- Carries one pneumatic cart wheel of a towed sports machine used on grass.
- Datum: the inner end of the wheel's hub. The hub is 75 mm long, with 16 mm bearing bores. At each end the bearing's inner ring is 21 mm across and stands 1 mm proud of the rest.
- On the other side is an upright 25.4 mm thick with a 16 mm through hole. Its outer face stands 17.8 mm from the datum.
- An M12 lock nut (14.4 mm high) on a 2.5 mm washer holds each end. The outer one clamps the bearings' inner rings.
- Worst load: 930 N upward at the hub's middle. This is half of a 95 kg machine on one wheel, doubled for shock.
- Wet turf and mud.
- 400 a year.

The axle has to hold the wheel 17.8 mm off the upright and take bending at that joint. I turn it in one piece from C45 and zinc-plate it against mud.

A 22 mm collar fills the gap. One face seats on the upright and the other on the bearing's inner ring, so no loose spacer is needed. Both journals are 15.96 mm, a sliding fit in 16 mm holes.

The worst section is the journal just inside the collar: 930 N × 55.3 mm = 51 N m, which is 129 MPa on 15.96 mm. C45 bears that with room to spare.

Each journal is 0.5 mm shorter than the part that it carries, so the nut clamps that part and never the shoulder. The M12 ends are 21 mm long, enough for washer and lock nut. A small centre hole in one end supports the bar in the lathe.

The model, in CadQuery:

```python
"""Stub axle."""

import math
import cadquery as cq

PIN_FIT = 15.96
NUT_THREAD = 12
NUT_END = 21
HUB_L = 75
HUB_Y = 262.5  # from the cart's middle to the inner end of a wheel's hub, which is z = 0 here
KING_Y, UPRIGHT_T = 232, 25.4
AXLE_COLLAR = 22
COLLAR_L = HUB_Y - KING_Y - UPRIGHT_T / 2
EDGE, THREAD_EDGE = 0.5, 1.2

AXLE_IN, AXLE_OUT = -COLLAR_L - UPRIGHT_T + 0.5, HUB_L - 0.5
BOTTOM, TOP = AXLE_IN - NUT_END, AXLE_OUT + NUT_END
CENTRE_HOLE = 4

# Radius and z along the turned face
STUB_AXLE = [
    (NUT_THREAD / 2 - THREAD_EDGE, BOTTOM),
    (NUT_THREAD / 2, BOTTOM + THREAD_EDGE),
    (NUT_THREAD / 2, AXLE_IN),
    (PIN_FIT / 2 - EDGE, AXLE_IN),
    (PIN_FIT / 2, AXLE_IN + EDGE),
    (PIN_FIT / 2, -COLLAR_L),
    (AXLE_COLLAR / 2 - EDGE, -COLLAR_L),
    (AXLE_COLLAR / 2, -COLLAR_L + EDGE),
    (AXLE_COLLAR / 2, -EDGE),
    (AXLE_COLLAR / 2 - EDGE, 0),
    (PIN_FIT / 2, 0),
    (PIN_FIT / 2, AXLE_OUT - EDGE),
    (PIN_FIT / 2 - EDGE, AXLE_OUT),
    (NUT_THREAD / 2, AXLE_OUT),
    (NUT_THREAD / 2, TOP - THREAD_EDGE),
    (NUT_THREAD / 2 - THREAD_EDGE, TOP),
]
# The centre hole is a 60 degree cone in the outer end
CENTRE = [(CENTRE_HOLE / 2, TOP), (0, TOP - CENTRE_HOLE / 2 * math.sqrt(3))]

result = (
    cq.Workplane("XZ")
    .polyline([(0, BOTTOM), *STUB_AXLE, *CENTRE])
    .close()
    .revolve(360, (0, 0), (0, 1))
)
```
